This is the free half of a folding kitchen cabinet door: it hangs only from two hinge arms on its neighbour leaf and is pulled open by a handle that the buyer adds. Its place in the front is 257 mm wide, from the corner line between the two leaves to the cabinet's end, and 700 mm high, with an even gap of 1 to 4 mm wanted all round. The hinge arms seat 16 mm behind the show face, 50 mm from the top and bottom of that place, each with two 6.3 mm screws, 44 and 76 mm from the corner line, that reach 11 mm into the leaf. Greasy hands and wet cloths touch it daily, and 50,000 are required each year.

The hinge seat fixes the thickness at 16 mm. Taking 1.5 mm off each side of the place gives a leaf of 254 x 697 mm.

MDF suits it because the routed edges can be painted together with the faces, which leaves no joint for water to enter. The show face's edges are rounded to 1 mm, since paint runs thin on a sharp edge and chips there.

Four 5 mm holes in the inner face take the hinge screws, 42.5 and 74.5 mm from the leaf's own edge. They are 12 mm deep: 1 mm more than the screws need, with 4 mm left under the show face. The leaf weighs 0.254 x 0.697 x 0.016 x 750 = 2.1 kg. Hanging from one edge, it pulls on the upper arm with about 21 x 127 / 600 = 4.4 N, so two short screws an arm are enough for its weight. No handle holes are drilled.

The model, in FreeCAD:

```python
"""Outer leaf."""

import FreeCAD as App
import Part
from FreeCAD import Vector

LENGTH, DEPTH, HEIGHT, LEG_H = 875, 600, 700, 80
TOP = LEG_H + HEIGHT
GRID = 32
PILOT_D = 5
BORE_DEPTH = 12
SHELF_PITCH = 50
LEAF_T, GAP, LEAF_EDGE = 16, 1.5, 1
BUMPER_T = 2
LEAF_H = HEIGHT - 2 * GAP
FOLD_X = DEPTH + BUMPER_T + LEAF_T
OUTER_W = LENGTH - FOLD_X - 2 * GAP
HINGE_Z = [LEG_H + SHELF_PITCH, TOP - SHELF_PITCH]
ARM_SCREW = 44

LEAF_HINGE_Y = [z - LEG_H - GAP for z in HINGE_Z]
OUTER_LEAF_BORES = [(ARM_SCREW - GAP + x, y) for x in (0, GRID) for y in LEAF_HINGE_Y]

door = Part.makeBox(OUTER_W, LEAF_H, LEAF_T)
bottom_edges = [e for e in door.Edges if e.BoundBox.ZMax < LEAF_EDGE]
door = door.makeFillet(LEAF_EDGE, bottom_edges)
bores = [
    Part.makeCylinder(PILOT_D / 2, BORE_DEPTH, Vector(x, y, LEAF_T - BORE_DEPTH))
    for x, y in OUTER_LEAF_BORES
]
door = door.cut(Part.makeCompound(bores))

result = door
Part.show(result)
```
